We need an end cover that holds the return spring of an air valve, 20,000 a year. z = 0 is the joint face, on the valve's axis, with z pointing outward.

- Spring: 12.2 mm outside, 9.4 mm inside, seated at z = 15 mm. It pushes with 48 N, rising to 72 N.
- Spool: its 9 mm tip moves from z = 0 to z = 6 mm inside the spring. Catch it before z = 7 mm if it overruns, but don't touch it in normal work.
- Body: 58 x 30 mm at the joint, four M4 threads on 45 x 18 mm, 8.2 mm deep. An O-ring in its face, 18.8 to 22.3 mm across, needs a flat to press on.
- Breathing: the chamber must draw air only through a bought sintered disc, 10 mm across and 2 mm thick.

There is no line pressure here, only dust outside and -10 to +70 °C. Stay within the body's outline and 25 mm long.

With no pressure to hold and 72 N shared by four screws, a die casting in A380 does the job and forms the pocket, boss and screw seats in one shot. Only the joint face and the filter's seat are machined; the cover is then painted.

The pocket is 18 mm across at the joint, which leaves the O-ring its flat, and 15 mm deep. A boss rises from its floor inside the spring to z = 6.5 mm, so it clears the tip by 0.5 mm and catches an overrun. The breather runs through this boss to the disc, pressed into a 9.92 mm seat.

Outer walls lean 1° and cores 2.6° to leave the die. Two slots and four round cores from the joint side take out heavy places; all lie outside the O-ring. The cover is 18.5 mm long. Screw seats at z = 6 mm let M4 x 12 screws reach 6 mm into the body.

CAD program (CadQuery, mm):

```python
"""Spring cover."""

from math import copysign, radians, tan
import cadquery as cq

STROKE, OVERRUN = 6, 0.5  # the piston's stroke, and the gap that it leaves between the spool and a boss in the spring cover
SCREW_CLEAR = 4.5
SHORT_SCREW = 12
ENGAGED = 6
COVER_W, COVER_H = 29.5, 57.5
CAP_L, CAP_R, CAP_END_R = 18.5, 2, 4
CAP_DRAFT = 1  # outer walls lean in to leave the die
CAP_SCREWS, CAP_SEAT_D, CORE_DRAFT = (45, 18), 7.4, 2.6
CAP_GRIP = SHORT_SCREW - ENGAGED
POCKET_D, POCKET_DEPTH, POCKET_R, BOSS_D = 18, 15, 0.8, 7.6  # spring pocket
BOSS_H = POCKET_DEPTH - STROKE - OVERRUN
CORE_D, CORE_PINS, CORE_SLOT_X, CORE_SLOT_L = 5.5, (28, 15.5), 19.5, 13  # keep the walls even
BREATHER_D = 3.6
FILTER_T = 2
FILTER_SEAT_D = 9.92
FILTER_MOUTH = 10.5


def grid(pitches):
    return [(i * pitches[0] / 2, j * pitches[1] / 2) for i, j in ((-1, -1), (1, -1), (1, 1), (-1, 1))]


def drafted_pin(d, z, length, draft):
    """A round pin of diameter d at height z, which narrows along its length; a negative length points down."""
    height = abs(length)
    return cq.Solid.makeCone(
        d / 2,
        d / 2 - height * tan(radians(draft)),
        height,
        cq.Vector(0, 0, z),
        cq.Vector(0, 0, copysign(1, length)),
    )


def spring_cover_casting():
    """The joint face is z = 0, and x points down in the valve."""
    taper = 2 * CAP_L * tan(radians(CAP_DRAFT))
    joint = cq.Sketch().rect(COVER_H, COVER_W).vertices().fillet(CAP_R)
    end = cq.Sketch().rect(COVER_H - taper, COVER_W - taper).vertices().fillet(CAP_END_R)
    cover = (
        cq.Workplane("XY")
        .placeSketch(joint, end.moved(cq.Location(cq.Vector(0, 0, CAP_L))))
        .loft(ruled=True)
    )
    cores = (
        cq.Workplane("XY")
        .circle(POCKET_D / 2)
        .pushPoints(grid(CORE_PINS))
        .circle(CORE_D / 2)
        .pushPoints([(-CORE_SLOT_X, 0), (CORE_SLOT_X, 0)])
        .slot2D(CORE_SLOT_L, CORE_D)
        .extrude(POCKET_DEPTH, taper=CORE_DRAFT)
    )
    cover = (
        cover.cut(cores)
        .union(cq.Workplane(obj=drafted_pin(BOSS_D, POCKET_DEPTH, -BOSS_H, CORE_DRAFT)))
        .edges()
        .filter(lambda e: abs(e.Center().z - POCKET_DEPTH) < 1e-4)
        .fillet(POCKET_R)
        .cut(cq.Workplane(obj=drafted_pin(BREATHER_D, POCKET_DEPTH - BOSS_H, CAP_L, CORE_DRAFT)))
    )
    for d, length in ((CAP_SEAT_D, CAP_L), (SCREW_CLEAR, -CAP_GRIP)):
        pin = drafted_pin(d, CAP_GRIP, length, -CORE_DRAFT)
        cover = cover.cut(
            cq.Workplane("XY").pushPoints(grid(CAP_SCREWS)).eachpoint(lambda loc: pin.moved(loc))
        )
    return cover


casting = spring_cover_casting()
cover = (
    casting.faces(">Z")
    .workplane(origin=(0, 0, CAP_L))
    .hole(FILTER_SEAT_D, FILTER_T)
    .edges(cq.selectors.NearestToPointSelector((0, 0, CAP_L)))
    .chamfer((FILTER_MOUTH - FILTER_SEAT_D) / 2)
)

result = cover
```
